Job: join a clear acrylic tube to the metal hull of an underwater vehicle so that the tube can be drawn off and refitted.

Datum: the joint face and the hull's axis.
1. A bulkhead enters from the joint face: 187.85 mm diameter, 16 mm long, two 3 mm O-rings for a 188 mm bore.
2. The tube enters from the other side. Bore 188 mm, end turned to 198 mm over 12.5 mm. It stays in for good.
3. A 4 mm dowel stands 6 mm out of the hull at 50 mm to starboard and 85.5 mm up. The tube lies aft of the joint.
4. Latch keepers sit above and below, 104 mm from the axis, each with two M3 screws 12 mm apart and 8.5 mm from the face.
5. Depth 10 m: the water pushes the tube in with 0.1 MPa on its end, 3.1 kN.
6. Temperature may fall 30 K after assembly.

One a year.

The tube shrinks more than metal: (70 − 23) x 10⁻⁶ x 30 K x 99 mm = 0.14 mm on the radius. A thin rigid glue line would crack, so I leave a 1.5 mm gap for elastic polyurethane. A land only 2 mm long, with 0.2 mm of play a side, centres the tube while it cures.

The tube lands on a shoulder 17 mm from the joint face. Its end ring of 3,030 mm² takes the 3.1 kN at 1 MPa, so depth puts no shear on the glue.

I turn the collar from heavy 6061-T6 tube, 29 mm long and 212 mm across, which leaves 5.5 mm round the socket, and 3.5 mm under the flats. The seal bore has a ramped mouth, 1.1 mm a side over 3.2 mm, to lead the O-rings in.

Two flats are milled at 104 mm for the keepers. There the wall over the seal bore is 10 mm, so the M3 holes stay blind. The dowel's hole is 4.2 mm and 7 deep, an easy slip fit.

CAD program (CadQuery, mm):

```python
"""Tube collar. x to port, y aft from the joint face, z up from the hull's axis."""

import cadquery as cq

SIDES = (1, -1)
PITCH = {3: 0.5, 4: 0.7, 5: 0.8, 6: 1.0}

SEAL_DEPTH = 17
SEAL_RAMP = (1.1, 3.2)  # a seal bore's mouth is 1 mm wider than its rings
DOWEL_SLIP = 4.2
DOWEL_ROOM = 7
HULL_DOWEL = (-50, 85.5)
TUBE_BORE = 188
TUBE_END, SOCKET = 198, 12  # the tube's turned ends, and their lap in the collars
BOND, PILOT, PILOT_PLAY = 1.5, 2, 0.4  # an elastic glue line takes the 0.14 mm a side that the tube shrinks more than the collar in 30 K; a short land centres it
COLLAR_D, COLLAR_FLAT = 212, 104
KEEPER_HOLE = 8.5
KEEPER_SPAN = 6
M3_BLIND = 5.3  # thread depth that leaves the hull tight


def core_depth(m, depth):
    return round(depth + 1.5 * PITCH[m] + 0.1, 1)


def tap(body, plane, points, m, depth):
    """Blind threads, with the tap drill running on beyond them."""
    face = cq.Workplane(plane)
    body = body.copyWorkplane(face).pushPoints(points).hole(m, depth)
    return body.copyWorkplane(face).pushPoints(points).hole(m - PITCH[m], core_depth(m, depth))


def mouth(bore, y, way, lead, length):
    """The lead-in of a bore."""
    return [(bore / 2 + lead, y), (bore / 2, y + way * length)]


def collar_bore(length):
    """From the latched face at y = 0: the seal bore, then the land and the socket for the tube."""
    floor, land, socket = length - SOCKET, (TUBE_END + PILOT_PLAY) / 2, TUBE_END / 2 + BOND
    return [
        *mouth(TUBE_BORE, 0, 1, *SEAL_RAMP),
        (TUBE_BORE / 2, floor),
        (land, floor),
        (land, floor + PILOT),
        (socket, floor + PILOT + 1),
        (socket, length),
    ]


COLLAR_LENGTH = SEAL_DEPTH + SOCKET
COLLAR_RIM = [
    (COLLAR_D / 2 - 1, 0),
    (COLLAR_D / 2, 1),
    (COLLAR_D / 2, COLLAR_LENGTH - 2),
    (COLLAR_D / 2 - 2, COLLAR_LENGTH),
]

collar = (
    cq.Workplane("XY")
    .polyline([*COLLAR_RIM, *collar_bore(COLLAR_LENGTH)[::-1]])
    .close()
    .revolve(360, (0, 0, 0), (0, 1, 0))
    .intersect(cq.Workplane("XY").box(2 * COLLAR_D, 2 * COLLAR_D, 2 * COLLAR_FLAT))
)
collar = collar.copyWorkplane(cq.Workplane("XZ")).pushPoints([HULL_DOWEL]).hole(DOWEL_SLIP, DOWEL_ROOM)

for s in SIDES:
    flat = cq.Plane(origin=(0, KEEPER_HOLE, s * COLLAR_FLAT), xDir=(1, 0, 0), normal=(0, 0, s))
    collar = tap(collar, flat, [(KEEPER_SPAN, 0), (-KEEPER_SPAN, 0)], 3, M3_BLIND)

result = collar
```
